Our pipe welding head stands on two bars whose flat faces run along the pipe, 109.55 mm from its axis. That suits 219.1 mm pipe. For 168.3 and 114.3 mm pipe we need something between bar and pipe, two to a bar, and I want one piece to serve both. Standing on 88.9 mm pipe as well would be welcome.

An M6 bolt comes through the bar and enters the piece by 11.4 mm. On 114.3 mm pipe the piece stands on two bought serrated inserts, 10 mm across and 5 mm high, 0.5 mm proud. The clamp chain pulls with up to 560 N. A snagged lead twists the head with 23 N m, shared by four pieces. Expect oil, grit and knocks. We need 240 a year.

The three gaps are 109.55 less each pipe's radius: 25.4, 52.4 and 65.1 mm. A block can have all three as its own dimensions, so this is a T, 25.4 mm thick, 52.4 mm tall over its inserts and 65.1 mm long. Stem and side each have their own M6 thread, 14 mm deep; the end has none.

On 114.3 mm pipe the twist puts 23 / 0.057 / 4 = 100 N sideways on each foot. Tipping the 25.4 mm wide stem would take 100 × 52.4 / 12.7 = 413 N off the bolt, far less than a tight M6 gives.

On 88.9 mm pipe the head would slip. The piece would stand there on its bare end. On oil, at a friction of 0.12, two bars pressed on with some 530 N each, and about 100 N from the chain's own grip on the pipe, would hold (2 × 530 × 0.12 + 100) × 0.044 = 10 N m of the 23. Inserts in the end, at 0.35, would bring that to 21 only. So the end has no thread, and the head must be kept off 88.9 mm pipe: that wish goes unmet.

The inserts press into seats 4.5 mm deep, 22 mm each side of the middle. The foot's length gives them that spread, with 5.5 mm of metal outside each. Fillets of 5.5 mm join stem and foot. It is milled from 6061 plate, tapped from two sides and painted black.

CAD program (build123d, mm):

```python
"""Spacer. Screwed on by its stem it suits 4 inch pipe, and stands on two grippers; by its side it suits 6 inch. Its end has no thread, for on 3 inch pipe the head would slip when a lead snags."""

from build123d import *

PITCH = {2: 0.4, 2.5: 0.45, 3: 0.5, 4: 0.7, 5: 0.8, 6: 1.0, 8: 1.25}
LEAD_IN = 0.5
UP = (0, 0, 1)
HANGING = (Align.CENTER, Align.CENTER, Align.MAX)
PIPE_R = {3: 44.45, 4: 57.15, 6: 84.15, 8: 109.55}
SPACER_W, SPACER_H, SPACER_L = (PIPE_R[8] - PIPE_R[size] for size in (6, 4, 3))
SPACER_SOLE, SPACER_SIDE_HOLE, SPACER_THREAD = 19, 25, 14
GRIPPER_D = 10
GRIPPER_H = 5
GRIPPER_X = 22
GRIPPER_PROUD = 0.5


def facing(point, way):
    return Location(Plane(origin=point, z_dir=way))


def level(z, points, way=UP):
    return [facing((x, y, z), way) for x, y in points]


def drill(places, d, depth):
    with Locations(*places):
        Cylinder(d / 2, depth, align=HANGING, mode=Mode.SUBTRACT)


def tap(places, d, depth):
    drill(places, d, depth)
    drill(places, d - PITCH[d], depth + 2 * PITCH[d])


def lead_in(places, d, size=LEAD_IN):
    with Locations(*places):
        Cone(d / 2 - 0.1, d / 2 + size, size + 0.1, align=HANGING, mode=Mode.SUBTRACT)


def strip(x, y):
    """A rectangle from x[0] to x[1] and y[0] to y[1]."""
    with BuildSketch() as s:
        with Locations((sum(x) / 2, sum(y) / 2)):
            Rectangle(abs(x[1] - x[0]), abs(y[1] - y[0]))
    return s.sketch


GRIPPER_SEATS = [facing((k * GRIPPER_X, GRIPPER_PROUD - SPACER_H, 0), (0, -1, 0)) for k in (1, -1)]

with BuildPart() as p:
    with BuildSketch() as s:
        add(strip((-SPACER_L / 2, SPACER_L / 2), (GRIPPER_PROUD - SPACER_H, SPACER_SOLE - SPACER_H)))
        add(strip((-SPACER_W / 2, SPACER_W / 2), (GRIPPER_PROUD - SPACER_H, 0)))
        fillet([v for v in s.vertices() if abs(v.X) < SPACER_W and -SPACER_H + 1 < v.Y < -1], 5.5)
    extrude(amount=SPACER_W / 2, both=True)
    tap([facing((0, 0, 0), (0, 1, 0))], 6, SPACER_THREAD)
    tap(level(SPACER_W / 2, [(0, -SPACER_SIDE_HOLE)]), 6, SPACER_THREAD)
    drill(GRIPPER_SEATS, GRIPPER_D, GRIPPER_H - GRIPPER_PROUD)
    lead_in(GRIPPER_SEATS, GRIPPER_D, 0.3)

result = p.part
```
